In the elbow of a welding robot, a belt pulley sits well behind the reducer that rolls the forearm. We need the hollow shaft that links them, 400 a year.

Take the rear end of the reducer's input stub as zero and count backward.
- Stub: 30 diameter, 21 bore, with a 0.5 mm flat on its last 14 mm. It stands 20 mm out of the reducer's case.
- Ball bearing 30 x 42 x 7, from 118 to 125. Its outer ring can float, so the shaft must place the inner one.
- Pulley: 30 bore, belt centre at 146, one M4 set screw at 135.5.
- A guide tube for cables, 19 outside, runs through the middle and turns slowly with the forearm.

Torque peaks at 1.3 N m, the belt pulls about 58 N, and the speed reaches 4,400 rpm. The shaft runs inside a closed housing.

The torque is tiny, so the bore and the speed shape this shaft. It is C45, drilled through and turned on a centre, which keeps it true at 4,400 rpm.

The bore is 22 mm and leaves 1.5 mm round the guide tube. At the front it opens to 30 mm for 18 mm and slips over the reducer's stub. A 42 mm collar there gives thread depth for two M5 set screws at 90 degrees; one lands on the stub's flat and drives, the other steadies the joint.

Behind it the shaft is 33 mm across, with 5.5 mm of wall. The step down to 30 mm places the bearing's inner ring, which has 0.01 mm of interference. The pulley's seat is 0.04 mm under size, so that it slides on by hand, and a 0.5 mm flat takes its screw. The overall length is 172 mm.

The part in CadQuery (millimetres):

```python
"""Roll shaft. Its axis is z, which points backward; the rear end of the reducer's stub, the brief's zero, lies at z = -203."""

import cadquery as cq

LEAD_IN = 0.5
SLIP = 0.04
BEARING_GRIP = 0.01
ROLL_GEAR_SHAFT, ROLL_GEAR_END = 30, -45
FLAT = 0.5
ROLL_BEARING = (30, 42, 7)
ROLL_SEAT = -248
ROLL_BEARING_AT = -85
ROLL_BELT_AT = -57

socket, back = ROLL_SEAT - ROLL_GEAR_END, ROLL_BELT_AT + 8
start = socket - 18
sleeve, body, bore = 42 / 2, 33 / 2, 22 / 2
stub = ROLL_GEAR_SHAFT / 2
bearing = (ROLL_BEARING[0] + BEARING_GRIP) / 2
pulley = (30 - SLIP) / 2
shoulder = 0.3 * (body - bearing)

# A turned section. Every free corner is chamfered.
section = [
    (sleeve - LEAD_IN, start),
    (sleeve, start + LEAD_IN),
    (sleeve, socket + 5 - LEAD_IN),
    (sleeve - LEAD_IN, socket + 5),
    (body, socket + 5),
    (body, ROLL_BEARING_AT - shoulder),
    (body - shoulder, ROLL_BEARING_AT),
    (bearing, ROLL_BEARING_AT),
    (bearing, ROLL_BEARING_AT + 8),
    (pulley, ROLL_BEARING_AT + 9),  # where only the fit changes
    (pulley, back - LEAD_IN),
    (pulley - LEAD_IN, back),
    (bore + LEAD_IN, back),
    (bore, back - LEAD_IN),
    (bore, socket + LEAD_IN),
    (bore + LEAD_IN, socket),
    (stub, socket),
    (stub, start + LEAD_IN),
    (stub + LEAD_IN, start),
]
shaft = cq.Workplane("XZ").polyline(section).close().revolve(360, (0, 0), (0, 1))

# set screws
screw_z = ROLL_SEAT + 37
shaft = shaft.cut(cq.Workplane("XZ", origin=(0, 21, screw_z)).circle(5 / 2).extrude(7))
shaft = shaft.cut(cq.Workplane("YZ", origin=(21, 0, screw_z)).circle(5 / 2).extrude(-7))

# flat for the pulley
flat = (
    cq.Workplane("XZ", origin=(0, 15 + 1, ROLL_BELT_AT - 11))
    .rect(24, 12)
    .extrude(1 + FLAT)
)
shaft = shaft.cut(flat)

result = shaft
```
